We need the green lens of a 200 mm road signal. Red and yellow will be made to the same shape.

Datum: the front of the lens's rim, on the axis. The lens sits behind a door with a 201 mm round opening, in a 215.6 mm seat that has a 10.5 mm wide gap at the bottom. A foam ring, 201 to 214 mm, seals between door and rim. From behind, a reflector's flange, up to 214 mm in diameter, bears on the lens 6 mm behind the datum and is pressed forward by clips.

Light arrives parallel to the axis over a 196 mm circle. Drivers may be 15° off the axis to any side. Outside it meets sun, grit, frost and car-wash brushes, and dirt must wash off. Quantity: 1,500 a year in green, and as many in each other colour.

Parallel light has to be fanned out by about 15°, and the weather side has to stay smooth. So all the optics are inside.

The material is tinted polycarbonate, for blows, moulded in a polished tool that also serves the other colours. The outside is a plain dome, 26 mm high and 199 mm at its foot, which passes the 201 mm opening.

Inside are 13 ring flutes, 7.5 mm wide and 0.9 mm deep. Their edges slope about 27° to the dome's surface, and polycarbonate bends light by roughly 0.59 of that, 16° each way. Together they cover 195 mm. A web of low ribs, 0.6 mm high, crosses them.

The rim is 214 mm across and 3 mm thick, flat in front for the foam. Behind it a ring, 3 mm deep, brings the bearing face to 6 mm for the reflector. A key, 10 mm wide and standing out 3 mm, fits the gap in the seat and keeps the web upright. The mould is gated there.

The model, in CadQuery:

```python
"""Green lens."""

from math import radians, sqrt, tan
import cadquery as cq

SIDES = (-1, 1)
OPENING_D = 201
LENS_D, LENS_T, LENS_RISE, LENS_RIM = 214, 3, 26, 3
DOME_R = ((OPENING_D / 2 - 1) ** 2 + LENS_RISE**2) / (2 * LENS_RISE)
WEB_FROM, WEB_ANGLES, WEB_W, WEB_H = (230, -120), range(8, 57, 5), 1.6, 0.6
FLUTES, FLUTE_W, FLUTE_H = 13, 7.5, 0.9  # ring flutes inside the lens spread the beam 16 degrees each way
KEY_W, KEY_L = 10, 3  # keeps the web upright

centre, inside = (0, 0, LENS_RISE - DOME_R), DOME_R - LENS_T
crests = [(n * FLUTE_W, LENS_RISE - DOME_R + sqrt(inside**2 - (n * FLUTE_W) ** 2)) for n in range(FLUTES + 1)]

# Web of ribs across the flutes: two fans, from points below and to each side
web = cq.Workplane("XY")
for s in SIDES:
    for angle in WEB_ANGLES:
        rib = (
            cq.Workplane("XY", origin=(s * WEB_FROM[0], WEB_FROM[1], -LENS_T))
            .transformed(rotate=(0, 0, -s * angle))
            .rect(4 * LENS_D, WEB_W)
            .extrude(2 * LENS_RISE)
        )
        web = web.union(rib)
disc = cq.Workplane("XY", origin=(0, 0, -LENS_T)).circle(OPENING_D / 2 - 4).extrude(2 * LENS_RISE)
web = web.intersect(disc).cut(cq.Workplane("XZ", origin=centre).sphere(inside - WEB_H))

hollow = cq.Workplane("XZ").moveTo(*crests[0])
for outer in crests[1:]:
    hollow = hollow.sagittaArc(outer, FLUTE_H)
hollow = (
    hollow.lineTo(OPENING_D / 2 - 2, -LENS_T)
    .lineTo(0, -LENS_T)
    .close()
    .revolve(360, (0, 0, 0), (0, 1, 0))
    .cut(web)
)

# The weather face is smooth
dome = (
    cq.Workplane("XY")
    .circle(LENS_D / 2)
    .extrude(2 * LENS_RISE)
    .intersect(cq.Workplane("XZ", origin=centre).sphere(DOME_R))
)
key = cq.Workplane("XY").center(0, -LENS_D / 2).rect(KEY_W, 2 * KEY_L).extrude(-LENS_T)
lens = cq.Workplane("XY").circle(LENS_D / 2).extrude(-LENS_T).union(key).union(dome).cut(hollow)

# Rim that the reflector lies on
draft = LENS_RIM * tan(radians(2))
rim = (
    cq.Workplane("XZ")
    .polyline(
        [
            (LENS_D / 2, -LENS_T),
            (LENS_D / 2 - draft, -LENS_T - LENS_RIM),
            (LENS_D / 2 - LENS_T + draft, -LENS_T - LENS_RIM),
            (LENS_D / 2 - LENS_T, -LENS_T),
        ]
    )
    .close()
    .revolve(360, (0, 0, 0), (0, 1, 0))
)

result = lens.union(rim)
```
